This panel closes the rear of a wall-hung transformer box, outdoors. Depths are from the wall, heights from the box's underside. It stands between two side walls 118.6 mm apart, to which it must be joined, with its rear face at depth 12.2. The cover bears against its lower edge at height 1.2, and the cap's bends begin at 154.8. Conduit nuts on the side walls start at depth 30. A bracket on its front face holds a 45 N core, centred 52 mm in front, while resin is poured; the bracket has two dimple hollows, 5 mm across at the bottom and 0.7 deep, at height 107 and 31.5 mm either side of centre. A 1/2 inch conduit (22.2 mm hole) must enter from the wall, above the cover's lip at height 9 and below the resin at 53. Yearly need: 4,000.

The panel has to meet both side walls with faces that spot-weld electrodes can reach, so I bend its edges forward into two flanges. They end 14 mm from the rear face, at depth 26.2, clear of the conduit nuts. It is punched and bent from 1.2 mm DC01 steel and painted after welding.

Two dimples, raised 0.7 mm toward the front, nest in the bracket's hollows. They place the bracket without a jig and mark where to weld. The core's moment is 45 x 52 = 2,340 Nmm, a small load for two welds with the bracket's web bearing on the panel.

The conduit hole is centred at height 23.5, so it spans 12.4 to 34.6 and stays clear of both lip and resin. It sits 5 mm off the panel's centreline, in the middle of a 29 mm ring sunk 0.5 mm. The hole is open, so it needs a fitting or a plug outdoors.

The model, in FreeCAD:

```python
"""Back panel. Sits between the sides, clear of the wall, and is spot welded by its two edge flanges.

y = 0 is its rear face, at depth 12.2 from the wall; z is the height from the box's underside.
"""

import FreeCAD as App
import Part
from FreeCAD import Vector

HEIGHT = 157.2
T, BEND_R = 1.2, 1.2  # sheet and its inside radius
BEND = T + BEND_R  # from an outer face to the start of the flat
BODY_W, BODY_Z = 121, T  # the walls end on the cover's floor
BACK_LAP = 14  # weld flange
SIDE_X = BODY_W / 2 - T  # inner face of a side
WALL_TOP = HEIGHT - BEND
HALF_INCH = 22.2
ENTRY_X, ENTRY_Z, SEAT_D, SEAT_H = -5, 23.5, 29, 0.5  # the open rear entry, off centre, in its sunk ring
DIMPLE_D, DIMPLE_H, DIMPLE_X, DIMPLE_Z = 5, 0.7, 31.5, 107


def rounded_block(x, y, r):
    """Block from -x to x and from y to the flange ends, its two upright edges at y rounded."""
    block = Part.makeBox(2 * x, BACK_LAP - y, WALL_TOP - BODY_Z, Vector(-x, y, BODY_Z))
    edges = [e for e in block.Edges if e.BoundBox.ZLength > 1 and abs(e.CenterOfMass.y - y) < 0.01]
    return block.makeFillet(r, edges)


def emboss(sheet, d, h, z, *xs):
    """Round dimples pressed toward +y in a sheet that lies on y = 0."""
    raised, sunk = [
        [Part.makeCone(d / 2 + h, d / 2, h, Vector(x, y, z), Vector(0, 1, 0)) for x in xs]
        for y in (T, 0)
    ]
    return sheet.fuse(raised).removeSplitter().cut(sunk)


back = rounded_block(SIDE_X, 0, BEND).cut(rounded_block(SIDE_X - T, T, BEND_R))
back = emboss(back, DIMPLE_D, DIMPLE_H, DIMPLE_Z, -DIMPLE_X, DIMPLE_X)
back = emboss(back, SEAT_D, SEAT_H, ENTRY_Z, ENTRY_X)
back = back.cut(Part.makeCylinder(HALF_INCH / 2, BACK_LAP, Vector(ENTRY_X, -T, ENTRY_Z), Vector(0, 1, 0)))

result = back.removeSplitter()
Part.show(result)
```
